Six infrared obstacle sensors stand behind the bumper of a round floor robot, at 11°, 36° and 60° either side of the front, with their optics 52 to 57 mm above the floor. The bumper has a slot for them, 14 mm high, centred 55 mm above the floor and reaching 65.3° to each side. Its 3.5 mm wall has an outer radius of 169.4 mm at that height, leans inward by 1° toward the top, and can be rebated up to 2 mm deep round the slot. This part closes the slot: infrared must pass, the electronics must not show, and chair legs will strike it. 100,000 are needed yearly.

Six small windows would mean six joints and six bonding jobs. One curved strip covers all the sensors and looks like a deliberate dark band.

The material is a PC grade that is black to the eye and clear to infrared. PC also takes knocks that would crack acrylic.

The strip is 1.8 mm thick and lies flush in the rebate, so a chair leg slides across without catching an edge. About 1.7 mm of bumper wall remains behind it as a seat. At 18 mm high and 66° to each side, it overlaps the slot by 2 mm all round, which is the bonding face and carries a blow into the bumper.

It is moulded standing on its lower edge, with the core inside the arc. The wall's 1° lean serves as draft, so no slide is needed and no parting line crosses the visible face.

The part in CadQuery (millimetres):

```python
"""Bumper window."""

import math
import cadquery as cq

DRAFT = 1.0
LEAN = math.tan(math.radians(DRAFT))
BUMPER_R = 170
BUMPER_Z = 20
WINDOW_Z, WINDOW_H, WINDOW_T, WINDOW_ANGLE = 55, 18, 1.8, 66


def bumper_r(z, depth=0):
    return BUMPER_R - depth - (z - BUMPER_Z) * LEAN


def window_band(inner, outer):
    """A band round the bumper between two depths under its skin."""
    low, high = WINDOW_Z - WINDOW_H / 2, WINDOW_Z + WINDOW_H / 2
    return (
        cq.Workplane("XZ")
        .polyline([
            (bumper_r(low, inner), low),
            (bumper_r(low, outer), low),
            (bumper_r(high, outer), high),
            (bumper_r(high, inner), high),
        ])
        .close()
        .revolve(2 * WINDOW_ANGLE, (0, 0, 0), (0, 1, 0))
        .rotate((0, 0, 0), (0, 0, 1), -90 - WINDOW_ANGLE)
    )


result = window_band(WINDOW_T, 0)
```
